Needed: 50 propellers a year for electric thrusters on an underwater vehicle. Each runs in sea water, in a duct with a 132 mm bore, and must push both ways, with about 285 N ahead.

The motor drives it directly with 3 N m at 3,400 rpm, and 6 N m at its peak.

Take the drive pin's axis as datum. The shaft, of stainless steel, is 12 mm across. The pin, 4 mm thick and 20 mm long, passes crosswise through it and drives the propeller from the front. An M10 lock nut on a 20 mm washer holds the propeller from behind; the washer's seat must be 29 mm aft of the pin's axis. A zinc cap 32 mm across, screwed to the shaft's end as the anode of shaft and propeller, follows the nut and should run on smoothly from your part. Ahead of the pin's axis there are 9 mm to the seal's face, out of which a sleeve 15 mm across stands 4.5 mm.

Twisted blades would take long to mill fifty times a year, while a die wouldn't pay. Investment casting in A356 gives them directly, and only the bore, pin slot and nut seat are machined. Paint protects the cast faces from the sea. Bore, slot and nut seat stay bare, so that the propeller touches shaft and washer metal to metal; through them the zinc cap protects it there and wherever the paint is scratched.

Three blades reach 130 mm, 1 mm short of the duct all round, at a nominal pitch of 110 mm. Their section is a lens with two equally blunt edges, so it also works astern. They thin from about 5 mm at the hub to 3 mm at the tip. At the root, 95 N a blade on a 29.5 mm lever gives about 30 MPa. A 2 mm fillet eases the joint.

The hub is 32 mm across, to match the cap, and 32 mm long, from 3 mm ahead of the pin to the washer. Its front slot is 4.2 mm wide and 24 mm long, closed at both ends so the pin can't creep out. At peak torque the pin presses the slot with about 23 MPa.

The part in FreeCAD (millimetres):

```python
"""Propeller. z points aft along the shaft; the drive pin's axis lies along x at z = 189."""

import FreeCAD as App
import Part
from FreeCAD import Vector
from math import pi, sqrt

SHAFT_D = 12
PIN_D = 4
PROP_Z, PROP_D, PROP_PITCH, HUB_D, HUB_LENGTH, BLADES = 186, 130, 110, 32, 32, 3
BLADE_ROWS = ((11, 9, 8), (20, 14, 6.5), (32, 21, 5), (44, 27, 4), (56, 31, 3.4), (67, 32, 3))  # radius, half width, thickness
PIN_Z = PROP_Z + 3
UP = Vector(0, 0, 1)

BLADE_Z, BLADE_EDGE = PROP_Z + HUB_LENGTH / 2 + 1, 1.2


def blade_slope(r):
    return PROP_PITCH / (2 * pi * sqrt(r * r + 100))


def blade_section(r, half, thickness):
    """A lens across the blade at radius r, set at its pitch; both edges are blunt."""
    rise = half * blade_slope(r)
    edges = []
    for s in (-1, 1):
        start = Vector(r, -s * half, BLADE_Z - s * rise + s * BLADE_EDGE / 2)
        middle = Vector(r, 0, BLADE_Z + s * thickness / 2)
        end = Vector(r, s * half, BLADE_Z + s * rise + s * BLADE_EDGE / 2)
        corner = Vector(r, s * half, BLADE_Z + s * rise - s * BLADE_EDGE / 2)
        edges.append(Part.Arc(start, middle, end).toShape())
        edges.append(Part.LineSegment(end, corner).toShape())
    return Part.Wire(edges)


def propeller_casting():
    # solid, smooth, open, up to degree 8
    blade = Part.makeLoft([blade_section(*row) for row in BLADE_ROWS], True, False, False, 8)
    # the cylinders' seams are turned to -x, clear of the blades
    disc = Part.makeCylinder(PROP_D / 2, 2 * HUB_LENGTH, Vector(0, 0, BLADE_Z - HUB_LENGTH))
    blade = blade.common(disc.rotated(Vector(), UP, 180))

    hub = Part.makeCylinder(HUB_D / 2, HUB_LENGTH, Vector(0, 0, PROP_Z)).rotated(Vector(), UP, 180)
    casting = hub.multiFuse([blade.rotated(Vector(), UP, i * 360 / BLADES) for i in range(BLADES)])

    on_hub = lambda p: abs(sqrt(p.x ** 2 + p.y ** 2) - HUB_D / 2) < 0.1 and abs(p.z - BLADE_Z) < HUB_LENGTH / 2 - 2
    roots = [e for e in casting.Edges if all(on_hub(p) for p in e.discretize(3))]
    return casting.makeFillet(2, roots)


PIN_SLOT = (24, PIN_D + 0.2, PIN_Z + PIN_D / 2 - PROP_Z)  # length, width, depth


def make_propeller():
    length, width, depth = PIN_SLOT
    x, y = (length - width) / 2, width / 2
    slot = Part.Face(Part.Wire([
        Part.LineSegment(Vector(-x, -y, PROP_Z), Vector(x, -y, PROP_Z)).toShape(),
        Part.Arc(Vector(x, -y, PROP_Z), Vector(length / 2, 0, PROP_Z), Vector(x, y, PROP_Z)).toShape(),
        Part.LineSegment(Vector(x, y, PROP_Z), Vector(-x, y, PROP_Z)).toShape(),
        Part.Arc(Vector(-x, y, PROP_Z), Vector(-length / 2, 0, PROP_Z), Vector(-x, -y, PROP_Z)).toShape(),
    ])).extrude(Vector(0, 0, depth))
    bore = Part.makeCylinder(SHAFT_D / 2, HUB_LENGTH + 2, Vector(0, 0, PROP_Z - 1))
    return propeller_casting().cut(slot).cut(bore)


result = make_propeller()
Part.show(result)
```
